Two stepped gears in a lock's drive each turn on a fixed axle of one common design, 400,000 a year in all. With heights from the underside of the case, the zinc base has a 2.0 mm hole through a boss, 4.6 mm across, that ends at 2.2 mm. The zinc cover has a 2.0 mm hole from 9.7 to 11.7 mm, and is lowered on last. Both holes have a 0.2 mm lead-in. The gear has a bore of 2.0 mm or slightly more, and must run with its lower face at 2.7 mm. At worst it presses sideways with 185 N at 7.3 mm and 61 N at 3.85 mm. Speed reaches 860 rpm, in grease.

Held at both ends, the axle sees about 360 N mm if both loads pull the same way. On a 1.97 mm shank that is about 480 MPa, which calls for hardened steel. Bearing steel also gives the gear a hard surface to run on.

A collar, 3.6 mm across and 0.5 thick, does three jobs: it stops the pin on the boss, sets it upright, and carries the gear at 2.7 mm. Heading forms it from wire in one blow, where turning would waste most of the bar.

After hardening, foot and shank are ground. The foot is 2.02 mm, a press fit in the base. The shank is 1.97 mm, free in the gear and the cover. At 11.4 mm long, the pin ends 0.2 mm short of the hole's floor, so it can't hold the cover off its seat.

The model, in FreeCAD:

```python
"""Gear pin. z = 0 is the end of its foot, which lies 0.1 mm (PIN_Z) above the underside of the case."""

import FreeCAD as App
import Part
from FreeCAD import Vector

PIN_D, PIN_L, PIN_Z, PIN_CHAMFER, PIN_COLLAR_D, PIN_COLLAR_T = 2, 11.4, 0.1, 0.15, 3.6, 0.5
PIN_PRESS = 0.02
PIN_PLAY = 0.03
PIN_BOSS_TOP = 2.2
GEAR_Z = PIN_BOSS_TOP + PIN_COLLAR_T


def turned(profile):
    """A solid of revolution about an upright axis, from points (radius, z)."""
    points = [Vector(r, 0, z) for r, z in profile]
    face = Part.Face(Part.makePolygon(points + points[:1]))
    return face.revolve(Vector(0, 0, 0), Vector(0, 0, 1), 360)


def pin_profile():
    """The collar stops on the base's boss, sets the pin upright, and carries the gear."""
    foot, shank, collar, c = (PIN_D + PIN_PRESS) / 2, (PIN_D - PIN_PLAY) / 2, PIN_COLLAR_D / 2, PIN_CHAMFER
    seat, face = PIN_BOSS_TOP - PIN_Z, GEAR_Z - PIN_Z
    return [(0, 0), (foot - c, 0), (foot, c), (foot, seat), (collar, seat), (collar, face), (shank, face), (shank, PIN_L - c), (shank - c, PIN_L), (0, PIN_L)]


pin = turned(pin_profile())

result = pin
Part.show(result)
```
